Please design the axle for the two free-running rear wheels of a small floor toy. One axle serves both wheels, and 100,000 are needed a year.

Take the toy's centre line as datum. The wheels are 6 mm wide and centred 38 mm to each side. Each runs between two plastic lugs 1.8 mm thick, whose facing sides are 6.6 mm apart; the outer lug ends at 43.1 mm. Lugs and wheels will be bored 0.1 mm over your diameter.

The axle is pushed in from one side, through all four lugs and both wheels. The feet then close over its ends, with 88.3 mm between their inner walls. It needs no other retention.

Each wheel normally carries 1.5 N. If the toy is set down hard on one wheel, take 52 N. Floors are indoors, but may be damp from mopping.

The hard set-down decides the diameter. With 52 N in the middle of an 8.4 mm span between lug centres, the bending moment is 52 × 8.4 / 4 = 109 N mm. On a 2 mm round that is 139 MPa, which drawn low-carbon steel carries without taking a set.

The feet hold it endways, so it needs no head, groove or clip. It is a plain pin, cut and pointed from wire on a heading machine with no chips to pay for.

The length is 87.6 mm. Each end passes its outer lug by 0.7 mm, and about 0.35 mm is left to the foot's wall, so the axle can neither leave a lug nor jam between the feet.

Both ends have a 0.3 mm bevel, which finds its way through four lugs and two wheels in one push. Nickel plating keeps rust from a damp floor out of the bores and gives the wheels a smooth surface to run on.

The part in CadQuery (millimetres):

```python
"""Rear axle."""

import cadquery as cq

SHAFT_D = 2
REAR_AXLE_HALF = 43.8

result = (
    cq.Workplane("XY")
    .circle(SHAFT_D / 2)
    .extrude(REAR_AXLE_HALF, both=True)
    .faces("|Z")
    .chamfer(0.3)
)
```
